We need the lid over the battery bay of a survey aircraft, opened by hand before every flight. Sizes run from the nose tip (y aft) and the floor (z up).

The pod is 200 mm wide, and its back rises from z 228 at y 85 to z 287 at y 370. The pod's edge is a plane from z 227.5 at y 85, falling 3.2° aft. Six pads on it, 0.4 high, carry the lid's edge, at y 130, 275 and 414 on both sides. A rim, 1.8 inside the pod's skin, stands 2.5 above it, and the lid's wall goes round that. Behind, a frame at y 434 to 437 has two openings, 5.6 wide and 8.8 high, at x ±76, z 232. The wing's nose lies just behind, at y 440, z 275. In front, a keeper on the pod has a 2.4 mm bore with its mouth at y 104, z 230, rising aft at 21°. Use the stock spring latch: body 28 x 8 x 6, bolt 2 mm, travel 7 mm. Packs and leads reach z 254.

Air suction is about 30 N, outdoors from -20 to +40 °C. Make 100 a year.

The lid must continue the pod's double curve, hold against 30 N and come off without tools. At 100 a year a mould isn't worth its price, so I sinter it in PA12 and paint it.

- The wall is 1.3 mm. Two inner ribs, 1.2 mm thick and 5 mm deep, keep the wide back in shape.
- Two 5 mm pegs at the rear enter the frame's openings. They point aft and 35° down, so the lid goes on in one slanting push, and can't rise straight off them. But 35° is steeper than friction holds (tan 35° = 0.7, against about 0.3), so suction would slide it forward and up along them. Only the shut latch stops that: check it before every flight.
- The latch is bonded under a pad at the front. A slot 9.6 x 2.6 mm lets its lever travel the full 7 mm.
- Edges stand 0.4 mm off the pod, on its six pads, and 0.4 mm off the wing, so paint and sintering scatter don't jam it.
- The back runs on over the wing's nose to y 455 and is cut to the wing's shape, which covers the gap between pod and wing.

The model, in build123d:

```python
"""Hatch."""

import functools
import math
from build123d import *

SIDES = (1, -1)  # left, right
RIB = 1
LEAD_IN = 0.5
PLY = 3
POD_LENGTH, POD_WALL, POD_SPLIT = 740, 1.3, 437
POD_ROWS = [  # y, half width, belly, back, height of the widest line, fullness above and below it
    (0, 0.5, 173.5, 174.5, 174, 2, 2),
    (3, 5, 171, 178, 174, 2, 2),
    (20, 22, 165, 191, 174, 2, 2.1),
    (50, 45, 158, 210, 175, 2.1, 2.3),
    (85, 65, 152, 228, 177, 2.2, 2.5),
    (120, 79, 147, 242, 179, 2.25, 2.55),
    (170, 92, 141, 258, 181, 2.25, 2.6),
    (230, 99, 138, 272, 182, 2.3, 2.7),
    (300, 100, 137, 283, 184, 2.4, 2.8),
    (370, 100, 137, 287, 184, 2.6, 2.8),
    (440, 100, 137, 287, 184, 2.6, 2.8),
    (510, 93, 143, 284, 193, 2.6, 2.8),
    (580, 79, 156, 279, 204, 2.6, 2.8),
    (655, 58, 182, 276, 224, 2.8, 2.8),
    (715, 39, 210, 286, 246, 3.1, 3.1),
    (POD_LENGTH, 31, 222, 286, 254, 3.2, 3.2),
]
SEAM_Y, SEAM_Z, SEAM_SLOPE, SEAM_GAP = 85, 227.5, 3.2, 0.4
LEDGE = 5
HATCH_LIFT = 35
HATCH_PEG_X = 76
HATCH_PEG_Z = 232
LATCH_Y, LATCH_SLOPE, LATCH_DEPTH, LATCH_TRAVEL = 120, 21, 6, 7
WING_Y, WING_Z, INCIDENCE, DIHEDRAL = 440, 275, 4, 1
SWEEP = 1.2  # of the leading edge, aft
JOINT_X = 505
TIP_X = 1420
CHORDS = [(0, 280), (JOINT_X, 258), (TIP_X, 148)]  # x, chord
EDGE = 0.9
HINGE_GAP = 0.6
PEG = 5


def tan(degrees):
    return math.tan(math.radians(degrees))


def cos(degrees):
    return math.cos(math.radians(degrees))


def sin(degrees):
    return math.sin(math.radians(degrees))


def sided(place, side):
    """A place on the left, or its counterpart on the right."""
    p = Plane(place)
    o, x, z = p.origin, p.x_dir, p.z_dir
    return Plane((side * o.X, o.Y, o.Z), (x.X, side * x.Y, side * x.Z), (side * z.X, z.Y, z.Z)).location


def frame(origin, x_dir, up=(0, 0, 1)):
    x = Vector(x_dir).normalized()
    return Plane(origin, x, Vector(up) - x * x.dot(Vector(up))).location


def bar(x, y, z, at=Location()):
    """A block between two values of each coordinate."""
    return Solid.make_box(x[1] - x[0], y[1] - y[0], z[1] - z[0], Plane((x[0], y[0], z[0]))).moved(at)


def rod(d, start, end, at=Location()):
    way = Vector(end) - Vector(start)
    return Solid.make_cylinder(d / 2, way.length, Plane(start, z_dir=way)).moved(at)


def peg(d, root, tip, at=Location()):
    """A rod with a lead-in at its tip."""
    body = rod(d, root, tip)
    return body.chamfer(LEAD_IN, None, body.edges().filter_by(GeomType.CIRCLE).sort_by_distance(tip)[:1]).moved(at)


def half(size):
    return (-size / 2, size / 2)


class Foil:
    """A lifting surface along +x with its origin at the root's leading edge: four-digit sections, a blunt trailing edge and a hinge line."""

    def __init__(self, chords, thickness, camber, hinge_at, sweep=0, dihedral=0, incidence=0):
        self.chords, self.thickness, self.camber, self.hinge_at = chords, thickness, camber, hinge_at
        self.sweep, self.dihedral, self.incidence = sweep, dihedral, incidence

    def chord(self, x):
        (x0, c0), (x1, c1) = self.chords[:2] if x <= self.chords[1][0] else self.chords[-2:]
        return c0 + (c1 - c0) * (x - x0) / (x1 - x0)

    def point(self, x, aft, up):
        turn = self.incidence
        return Vector(x, aft * cos(turn) + up * sin(turn) + x * tan(self.sweep), up * cos(turn) - aft * sin(turn) + x * tan(self.dihedral))

    def heights(self, chord, f):
        """Camber and half thickness at the fraction f of the chord."""
        camber = (0.8 * f - f * f) / 0.16 if f < 0.4 else (0.2 + 0.8 * f - f * f) / 0.36
        thick = 0.2969 * math.sqrt(f) - 0.126 * f - 0.3516 * f**2 + 0.2843 * f**3 - 0.1036 * f**4
        return chord * self.camber * camber, chord * 5 * self.thickness * thick + f * EDGE / 2

    def middle(self, x, f):
        return self.point(x, f * self.chord(x), self.heights(self.chord(x), f)[0])

    def skin(self, x, s, inset=0, chord=None):
        """s runs from -1 under the trailing edge through 0 at the nose to 1 above the trailing edge."""
        chord = chord or self.chord(x)

        def on(t):
            camber, thick = self.heights(chord, t * t)
            return self.point(x, chord * t * t, camber + math.copysign(thick, t))

        way = (on(s + 1e-4) - on(s - 1e-4)).normalized()
        return on(s) + Vector(0, way.Z, -way.Y) * inset

    def curve(self, x, start, end, inset=0, count=28, chord=None):
        return Edge.make_spline([self.skin(x, start + (end - start) * k / count, inset, chord) for k in range(count + 1)], parameters=list(range(count + 1)))

    def section(self, x, inset=0, chord=None):
        end = math.sqrt(1 - max(inset, 0) * 10 / (chord or self.chord(x)))
        edge = self.curve(x, -end, end, inset, chord=chord)
        return Wire([edge, Edge.make_line(edge @ 1, edge @ 0)])

    def body(self, x0, x1, inset=0):
        return Solid.make_loft([self.section(x0, inset), self.section(x1, inset)], ruled=True)

    def hinge(self, x):
        return self.middle(x, self.hinge_at)

    def nose_radius(self, x):
        return self.heights(self.chord(x), self.hinge_at)[1]

    def hinge_frame(self, x):
        """On the hinge line: x along it, y aft."""
        return frame(self.hinge(x), self.hinge(x + 1) - self.hinge(x), (0, sin(self.incidence), cos(self.incidence)))

    def by_hinge(self, x, aft, up):
        return self.hinge(x) + self.point(0, aft, up)

    def cove(self, x0, x1, grow=0):
        """The room of a control surface; with grow, that and the rear spar's wall."""

        def outline(x):
            radius = self.nose_radius(x) + HINGE_GAP + grow
            lip = radius - (0.7 if grow else 2 * HINGE_GAP)
            ahead = -math.sqrt(radius**2 - lip**2)
            corners = [self.by_hinge(x, *p) for p in ((ahead, lip), (ahead, 20), (90, 20), (90, -20), (ahead, -20), (ahead, -lip))]
            return Wire([Edge.make_three_point_arc(corners[-1], self.by_hinge(x, -radius, 0), corners[0]), *map(Edge.make_line, corners, corners[1:])])

        return Solid.make_loft([outline(x0), outline(x1)], ruled=True)

    def surface(self, x0, x1, inset=0):
        """A control surface: the section behind the hinge, with a round nose."""

        def outline(x):
            start, end = math.sqrt(self.hinge_at), math.sqrt(1 - inset * 10 / self.chord(x))
            upper, lower = self.curve(x, start, end, inset, 4), self.curve(x, -end, -start, inset, 4)
            nose = Edge.make_three_point_arc(lower @ 1, self.by_hinge(x, inset - self.nose_radius(x), 0), upper @ 0)
            return Wire([upper, Edge.make_line(upper @ 1, lower @ 0), lower, nose])

        return Solid.make_loft([outline(x0), outline(x1)], ruled=True)

    def underside(self, x, y, along=(1, 0, 0)):
        """The plane that touches the lower skin at x, y; its z points into the wing."""
        s = -0.7
        for _ in range(5):
            s = -math.sqrt(s * s + (y - self.skin(x, s).Y) / self.chord(x))
        at = self.skin(x, s)
        normal = (self.skin(x + 1, s) - at).cross(self.skin(x, s - 0.01) - self.skin(x, s + 0.01)).normalized()
        return frame(at, Vector(along) - normal * normal.dot(Vector(along)), normal)

    def rib(self, x0, thick, windows=((0.13, 0.14), (0.48, 0.15), (0.64, 0.11))):
        """A rib with oval windows, each given by its middle and length as fractions of the chord."""
        chord = self.chord(x0)
        with BuildPart() as rib:
            with BuildSketch(Plane.YZ.offset(x0)):
                with Locations((chord / 2, 0)):
                    Rectangle(2 * chord, 120)
                for f, length in windows:
                    with Locations((self.middle(x0, f).Y, self.middle(x0, f).Z)):
                        Ellipse(length * chord / 2, 0.68 * self.heights(chord, f)[1], rotation=-self.incidence, mode=Mode.SUBTRACT)
            extrude(amount=thick)
        return rib.part

    def stringers(self, x0, x1, fractions, depth, skin=1):
        """Webs along the span, which keep the upper skin (1) or the lower one (-1) from buckling."""

        def outline(x, f):
            top = self.heights(self.chord(x), f)[1]
            return Wire.make_polygon([self.middle(x, f) + (0, aft, skin * (top + up)) for aft, up in ((-RIB / 2, -depth), (RIB / 2, -depth), (RIB / 2, 5), (-RIB / 2, 5))])

        return [Solid.make_loft([outline(x0, f), outline(x1, f)], ruled=True) for f in fractions]


WING = Foil(CHORDS, 0.12, 0.022, 0.76, SWEEP, DIHEDRAL, INCIDENCE)


def pod_row(y):
    """The pod's sizes at y, on curves through the rows that never overshoot them."""
    k = max(i for i, row in enumerate(POD_ROWS[:-1]) if row[0] <= y or i == 0)
    rate = lambda i, c: (POD_ROWS[i + 1][c] - POD_ROWS[i][c]) / (POD_ROWS[i + 1][0] - POD_ROWS[i][0])

    def slope(i, c):
        p, q = rate(max(i - 1, 0), c), rate(min(i, len(POD_ROWS) - 2), c)
        return 2 * p * q / (p + q) if p * q > 0 else 0

    a, b = POD_ROWS[k], POD_ROWS[k + 1]
    h = b[0] - a[0]
    t = (y - a[0]) / h
    return [(1 + 2 * t) * (1 - t) ** 2 * a[c] + t * (1 - t) ** 2 * h * slope(k, c) + t * t * (3 - 2 * t) * b[c] + t * t * (t - 1) * h * slope(k + 1, c) for c in range(1, 7)]


def pod_sizes(y, inset=0):
    row, before, after = pod_row(y), pod_row(y - 0.5), pod_row(y + 0.5)
    width, belly, back = (row[c] + way * inset * math.hypot(1, after[c] - before[c]) for c, way in enumerate((-1, 1, -1)))
    return width, belly, back, *row[3:]


def pod_points(y, inset=0, count=32):
    """Points (x, z) round the pod at y, from the middle of the back."""
    width, belly, back, mid, above, below = pod_sizes(y, inset)
    points = []
    for k in range(count):
        across, up = sin(360 * k / count), cos(360 * k / count)
        power, height = (above, back - mid) if up > 0 else (below, mid - belly)
        reach = (abs(across) ** power + abs(up) ** power) ** (-1 / power)
        points.append((width * reach * across, mid + height * reach * up))
    return points


def pod_section(y, inset=0):
    points = [Vector(x, y, z) for x, z in pod_points(y, inset)]
    points = points[16:] + points[:16]
    return Wire([Edge.make_spline(points, periodic=True, parameters=list(range(len(points) + 1)))])


@functools.cache
def pod_body(inset=0):
    start = 4 if inset else 0
    return Solid.make_loft([pod_section(start + (POD_LENGTH - start) * sin(90 * k / 28) ** 2, inset) for k in range(29)])


def pod_slice(y, inset, span):
    """The pod's section at y, drawn straight over the span of y."""
    return Solid.extrude(Face(pod_section(y, inset)).moved(Pos(0, span[0] - y, 0)), (0, span[1] - span[0], 0))


WING_AT = Pos(0, WING_Y, WING_Z)
SEAM = Pos(0, SEAM_Y, SEAM_Z) * Rot(-SEAM_SLOPE, 0, 0)
LATCH_AT = Pos(0, LATCH_Y, pod_row(LATCH_Y)[2]) * Rot(LATCH_SLOPE, 0, 0) * Pos(0, 0, -LATCH_DEPTH)
HATCH_PEGS = [Pos(side * HATCH_PEG_X, POD_SPLIT - PLY / 2, HATCH_PEG_Z) * Rot(-HATCH_LIFT, 0, 0) for side in SIDES]


def ledge(y0, y1, top=300):
    """A ring inside the pod's wall, from which the lid's ribs are cut."""
    return bar(half(240), (y0, y1), (120, top)).cut(pod_slice(y1, POD_WALL + LEDGE, (y0 - 1, y1 + 1)))


end = POD_SPLIT - SEAM_GAP
wing_nose = WING.body(0, 120, -SEAM_GAP)
with BuildPart() as room:
    add(pod_body(POD_WALL))
    add(bar(half(12), (-11, 19), (3, 20), LATCH_AT), mode=Mode.SUBTRACT)  # pad for the latch
    add([ledge(y, y + 1.2) & bar(half(240), (0, 500), (240, 300)) for y in (220, 330)], mode=Mode.SUBTRACT)
    add([sided(HATCH_PEGS[0], side) * bar(sorted((-4 * side, 40 * side)), (-16, -9), half(9)) for side in SIDES], mode=Mode.SUBTRACT)
with BuildPart() as hatch:
    add(pod_body())
    split(bisect_by=Plane(SEAM).offset(SEAM_GAP), keep=Keep.TOP)
    add([bar(half(240), (end, 760), (150, WING_Z + 1.5)), bar(half(240), (WING_Y + 15, 760), (150, 320))], mode=Mode.SUBTRACT)
    add(room.part, mode=Mode.SUBTRACT)
    add([WING_AT * wing_nose, WING_AT * wing_nose.mirror(Plane.YZ)], mode=Mode.SUBTRACT)
    add([peg(PEG, (0, -10, 0), (0, 7, 0), at) for at in HATCH_PEGS])
    with BuildSketch(Plane(LATCH_AT)):  # slot of the latch's lever
        with Locations((0, LATCH_TRAVEL / 2)):
            SlotOverall(LATCH_TRAVEL + 2.6, 2.6, rotation=90)
    extrude(amount=12, mode=Mode.SUBTRACT)

result = hatch.part
```
